Coolant and chips strike the front of a machining spindle that runs at up to 6,000 rpm, and this rotating part must keep them from the bearings, which begin 26 mm behind the spindle's face. Measured back from that face, the spindle is 76 mm in diameter up to 11 mm and 82.03 mm, ground, from there to the bearings; a tool taper lies inside it, thinnest-walled at the front, and must not be distorted. A fixed cap surrounds the part with bores of 108.6 mm from 1 to 5.5 mm, 116 mm to 11.5 mm, 96.6 mm to 17.5 mm and 82.6 mm behind that, and the 116 mm chamber drains at the bottom. Fifty a year are needed.

A rubbing seal would heat and wear at this speed, so the ring runs free. Its two diameters, 108 and 96 mm, leave 0.3 mm all round in the cap, and the step between them makes the leak path turn. A groove in the larger rim lies inside the drained chamber, where its edges throw coolant off. A second groove in the skirt catches what gets past.

I hold the ring only by its 6 mm long skirt, bored 82 mm for a shrink of 0.03 mm. The front part is bored 76.2 mm and doesn't grip the spindle, so nothing squeezes the wall over the taper where it is thinnest. Warming the ring by 100 K opens the skirt by about 0.1 mm, enough to slide it on against the shoulder. At 6,000 rpm the rim runs at 34 m/s and the bore grows by less than 0.004 mm, so the grip stays.

It is turned from C45 tube, and the skirt's bore is ground.

The model, in OpenSCAD:

```openscad
// Labyrinth ring.

$fn = 192;

NOSE_D = 76;
LABYRINTH_D = 108;
SHOULDER_D = 82;
SKIRT_D = 96;
LABYRINTH_AT = [1, 11, 17];
DRAIN_AT = 8.5;

front = LABYRINTH_AT[0];
step = LABYRINTH_AT[1];
back = LABYRINTH_AT[2];

bore_r = (NOSE_D + 0.2) / 2;
bore_chamfer = 0.5;
shoulder_chamfer = 0.3;
drain_width = 2;
drain_depth = 2;
groove_depth = 1.5;

// A section of (radius, z), revolved about z.
rotate_extrude()
    polygon([
        // labyrinth, with its drain groove
        [bore_r, front],
        [LABYRINTH_D / 2, front],
        [LABYRINTH_D / 2, DRAIN_AT - drain_width],
        [LABYRINTH_D / 2 - drain_depth, DRAIN_AT - drain_width],
        [LABYRINTH_D / 2 - drain_depth, DRAIN_AT],
        [LABYRINTH_D / 2, DRAIN_AT],
        [LABYRINTH_D / 2, step],

        // skirt, with its groove
        [SKIRT_D / 2, step],
        [SKIRT_D / 2, step + 2],
        [SKIRT_D / 2 - groove_depth, step + 2],
        [SKIRT_D / 2 - groove_depth, step + 4],
        [SKIRT_D / 2, step + 4],
        [SKIRT_D / 2, back],

        // stepped bore, from the back to the front
        [SHOULDER_D / 2 + shoulder_chamfer, back],
        [SHOULDER_D / 2, back - shoulder_chamfer],
        [SHOULDER_D / 2, step],
        [bore_r + bore_chamfer, step],
        [bore_r, step - bore_chamfer]
    ]);
```
